This sheet builds the core under a servo motor's magnets. Each core is 76 mm long and made of four equal packs; 3,000 cores a year.

The core is pressed on a 15.00 mm shaft. Keys on one side of the shaft are 3 mm wide and reach 8.7 mm from the axis. Six flat-backed magnets, 10.4 mm wide, sit round each pack, 60° apart, with their backs 10.3 mm from the axis. They are glued, and need something to place them sideways. To cancel cogging, the packs' magnets must stand at -7.5, -2.5, 2.5 and 7.5° from a common line. I want one sheet for all four packs. Peak torque is 4.77 N m, speed up to 8,000 rpm.

The magnets turn with the core, so its iron sees a nearly steady field, and 0.5 mm sheet of M400-50A is thin enough. It is stamped from strip with bonding varnish and baked into packs of 38.

The outline has six flats, 20.6 mm across. Ribs 0.8 mm high stand between them and leave pockets of 10.5 mm, which place the magnets while the glue sets.

The skew is in the bore. Four notches lie at 37.5, 152.5, 207.5 and 322.5°, each a little off a corner of the hexagon by its pack's own angle. Whichever notch takes the key sets the pack's step. Near the corners the iron is deepest, so about 1.5 mm remains outside each notch. They are 3.05 mm wide and reach 8.9 mm out, clear of the key's top. The 14.98 mm bore grips the shaft.

The part in CadQuery (millimetres):

```python
"""Rotor lamination. Coated with bonding varnish, and baked into packs."""

import math
import cadquery as cq

CORE_SEAT_D = 15
KEY_W = 3
HUB_KEY_DEPTH = 1.4
TEETH = 9
POLES, ROWS = 6, 4
CORE_SHEET_T = 0.5
COG_PITCH = 360 / math.lcm(TEETH, POLES)
SKEWS = [(row - (ROWS - 1) / 2) * COG_PITCH / ROWS for row in range(ROWS)]  # steps of 5 degrees: the rows' cogging cancels
NOTCHES = [corner - skew for corner, skew in zip((30, 150, 210, 330), SKEWS)]  # each pack is keyed by another notch, which sets its skew
NOTCH_PLAY = 0.05
CORE_AF = 20.6
CORE_GRIP = 0.02
MAGNET_W = 10.4
MAGNET_GAP = 0.1
RIB_H, RIB_R = 0.8, 0.25  # the ribs between which the magnets lie


def polar(radius, angle):
    return radius * math.cos(math.radians(angle)), radius * math.sin(math.radians(angle))


def circle_of(diameter, count, first=0):
    return [polar(diameter / 2, first + 360 * i / count) for i in range(count)]


def core_outline():
    """The corners of a rotor sheet: six pockets for the magnets, with a rib between each two."""
    floor, top, side = CORE_AF / 2, CORE_AF / 2 + RIB_H, (MAGNET_W + MAGNET_GAP) / 2
    pocket = [(top, -side), (floor, -side), (floor, side), (top, side)]
    return [(c * x - s * y, s * x + c * y) for c, s in circle_of(2, POLES) for x, y in pocket]


lamination = (
    cq.Workplane("XY")
    .polyline(core_outline())
    .close()
    .extrude(CORE_SHEET_T)
    .edges("|Z")
    .fillet(RIB_R)
    .faces(">Z")
    .workplane()
    .hole(CORE_SEAT_D - CORE_GRIP)
)

notch = (
    cq.Workplane("XY")
    .box(CORE_SEAT_D / 2 + HUB_KEY_DEPTH, KEY_W + NOTCH_PLAY, CORE_SHEET_T, centered=(False, True, False))
    .edges("|Z")
    .fillet(RIB_R)
)
for angle in NOTCHES:
    lamination = lamination.cut(notch.rotate((0, 0, 0), (0, 0, 1), angle))

result = lamination
```
